The tall doors of our switchboard are trays of 2 mm steel, 1,944 high, and their flat faces bow and drum when someone pushes or slams them. I want a stiffener for the inside of the face. Doors 425 wide get one, the 725 wide door gets two; that makes 1,000 a year.

It is joined to the back of the face before the door is painted, and nothing may show at the front. Measured from the floor, the face is free between z 250 and 1950; air slots lie below. Hinges and lock rods leave at least 200 mm of width in these doors. The door's edges stand 19 behind the back of the face and press on a seal, so the stiffener has to stay within that depth. Its load is the push of a hand, and it sees a dry interior at 35 °C.

Depth is what stiffens a thin face, and 19 mm are available. The stiffener is a hat section 15.75 high, which stays 3 mm below the door's edges. It is laser cut and bent from 1.5 mm DC01, a shape that standard tools make.

The top is 33.5 wide and the whole section 64. Top and feet alone, 50 and 46 mm² at 14.25 apart, give 50 x 46 / 96 x 14.25² = 4,900 mm⁴. The 64 mm of door face under it have 64 x 2³ / 12 = 43 mm⁴. So a light strip changes the face's stiffness completely.

Each foot has nearly 14 mm of flat width for spot welds. They join it to the face without a screw head or hole at the front. Powder coat doesn't hide a weld's dent, so a broad, flat copper electrode backs the front, and any mark left is dressed smooth before painting. The door's powder coat then covers both, except inside the hat, where it hardly reaches; in a dry interior that does no harm.

At 1,600 long it fits the free height, and covers most of the door's height. There are no holes, and its two ends are alike, so it can't be fitted the wrong way up.

CAD program (build123d, mm):

```python
"""Door stiffener. A hat, spot welded inside a tall door.
y = 0 is the back of the door's face; z = 0 is the stiffener's half length, 1080 above the floor."""

import math
from build123d import *

THIN = 1.5


def sketch_plane(axis, at):
    return {"x": Plane.YZ.offset(at), "y": Plane.XZ.offset(-at), "z": Plane.XY.offset(at)}[axis]


def raised(sketch, axis, span, mode=Mode.ADD, draft=0, r=0):
    """Extrudes a sketch along the axis over the span. With draft (degrees) it narrows toward the span's end."""
    way = Vector(*[(a == axis) * (span[1] - span[0]) for a in "xyz"])
    solids = [Solid.extrude(face, way) for face in sketch.faces()]
    if draft:
        root = Plane(sketch.faces()[0].center(), z_dir=way)
        solids = [solid.draft(solid.faces().sort_by(Axis(root.origin, way))[1:-1], root, draft) for solid in solids]
    if r:
        solids = [solid.fillet(r, [edge for edge in solid.edges() if abs((edge % 0).dot(way.normalized())) > 0.5]) for solid in solids]
    add(solids, mode=mode)


def both(size, middle=0):
    return middle - size / 2, middle + size / 2


def folded(axis, span, line, t, inside=None):
    """Sheet or bar of thickness t that follows the middle line. The inside radius of its bends is t unless given, in heavy bar 1.5 t."""
    radius = (inside or (t if t < 6 else 1.5 * t)) + t / 2  # of the middle line
    points = [Vector(*p) for p in line]
    ways = [(b - a).normalized() for a, b in zip(points, points[1:])]
    lefts = [Vector(-w.Y, w.X) for w in ways]
    with BuildSketch(sketch_plane(axis, span[0])) as sketch:
        with BuildLine():
            for side in (t / 2, -t / 2):
                last = points[0] + lefts[0] * side
                for corner, a, b, left_a, left_b in zip(points[1:], ways, ways[1:], lefts, lefts[1:]):
                    setback = radius * math.tan(math.radians(a.get_angle(b)) / 2)
                    start, end = corner - a * setback + left_a * side, corner + b * setback + left_b * side
                    Line(last, start)
                    TangentArc(start, end, tangent=a)
                    last = end
                Line(last, points[-1] + lefts[-1] * side)
            for k in (0, -1):
                Line(points[k] + lefts[k] * t / 2, points[k] - lefts[k] * t / 2)
        make_face()
    raised(sketch.sketch, axis, span)


t = THIN / 2
with BuildPart() as part:
    folded("z", both(1600), [(-32, t), (-16, t), (-16, 15), (16, 15), (16, t), (32, t)], THIN)

result = part.part
```
